Fixed under a sliding steel arm, this block ends the arm's backward travel by running against a fixed crossbar, 20 mm in diameter and covered in rubber, whose axis lies 20 mm below the arm's underside. On the way it passes through a roller frame with a free lane 20 mm wide, centred on the arm, and a felt wiper with a slot 22 mm wide that reaches 24 mm below the underside; the arm's wall is 3 mm thick and can be tapped. Allow 600 N for a full-speed bump. Each machine has two of these blocks, 40 a year.

The lane and the crossbar nearly fix the section. At 16 mm wide the block passes the rollers with 2 mm on each side. At 22 mm high it reaches just past the crossbar's axis, so the bar meets a flat face, and it still clears the bottom of the wiper's slot by 2 mm.

The length is free, and it resists tipping. I make it 60 mm, with two M3 countersunk screws 36 mm apart. A bump of 600 N at 20 mm gives 12 N·m, and the more heavily loaded screw, 48 mm from the tipping edge, then pulls with about 235 N, or 47 MPa.

The screws run up through the full height into the arm's wall, with their heads sunk so that nothing hangs lower.

S235 flat bar needs only sawing, drilling and countersinking.

CAD program (build123d, mm):

```python
"""Stop dog."""

from collections import namedtuple
from build123d import *

DOG = (16, 60, 22)
Z = Vector(0, 0, 1)
CLEAR = {3: 3.4, 4: 4.5, 5: 5.5, 6: 6.6, 8: 9, 10: 11, 12: 13.5}
POINT = 0.3  # height of a drill's point over its diameter
Bore = namedtuple("Bore", "at way d depth kind through screw counterbore sink pitch", defaults=(None, None, None, None))


def clearance(points, way, screw, depth, counterbore=None, sink=None):
    return [Bore(Vector(p), way, CLEAR[screw], depth, "drill", True, screw, counterbore, sink) for p in points]


def core_size(hole):
    """Diameter and depth of what is drilled before the tap or reamer."""
    if hole.kind == "tap":
        return round(hole.d - hole.pitch + 0.001, 1), hole.depth + (0 if hole.through else 3 * hole.pitch)
    if hole.kind == "ream":
        return hole.d - (0.2 if hole.d < 13 else 0.5), hole.depth + (0 if hole.through else 1)
    return hole.d, hole.depth


def drill(holes):
    """Cuts a table of holes into the piece that is being built."""
    cutters = []
    for hole in holes:
        (core, deep), r = core_size(hole), hole.d / 2
        line = [(0, -0.5), (r, -0.5)]
        if hole.counterbore:
            line = [(0, -0.5), (hole.counterbore[0] / 2, -0.5), (hole.counterbore[0] / 2, hole.counterbore[1]), (r, hole.counterbore[1])]
        elif hole.sink:
            line = [(0, -0.5), (hole.sink / 2 + 0.5, -0.5), (r, hole.sink / 2 - r)]
        if hole.through:
            line += [(r, hole.depth + 0.5), (0, hole.depth + 0.5)]
        else:
            steps = {"drill": [(r, deep)], "ream": [(r, deep), (core / 2, deep)], "tap": [(r, hole.depth), (core / 2, hole.depth), (core / 2, deep)]}
            line += [*steps[hole.kind], (0, deep + POINT * core)]
        section = Face(Wire.make_polygon([(x, 0, z) for x, z in line]))
        cutters.append(Solid.revolve(section, 360, Axis.Z).moved(Plane(hole.at, z_dir=hole.way).location))
    add(cutters, mode=Mode.SUBTRACT)


def block(xs, ys, zs, mode=Mode.ADD):
    with Locations((sum(xs) / 2, sum(ys) / 2, sum(zs) / 2)):
        Box(abs(xs[1] - xs[0]), abs(ys[1] - ys[0]), abs(zs[1] - zs[0]), mode=mode)


def both(size):
    return (-size / 2, size / 2)


SUNK_HEAD = {3: (6.7, 2), 4: (9, 2.5), 6: (13.4, 4), 8: (17.9, 5)}
DOG_SCREWS = clearance([(0, y, -DOG[2]) for y in (-18, 18)], Z, 3, DOG[2], sink=SUNK_HEAD[3][0])

with BuildPart() as dog:
    block(both(DOG[0]), both(DOG[1]), (-DOG[2], 0))
    drill(DOG_SCREWS)

result = dog.part
```
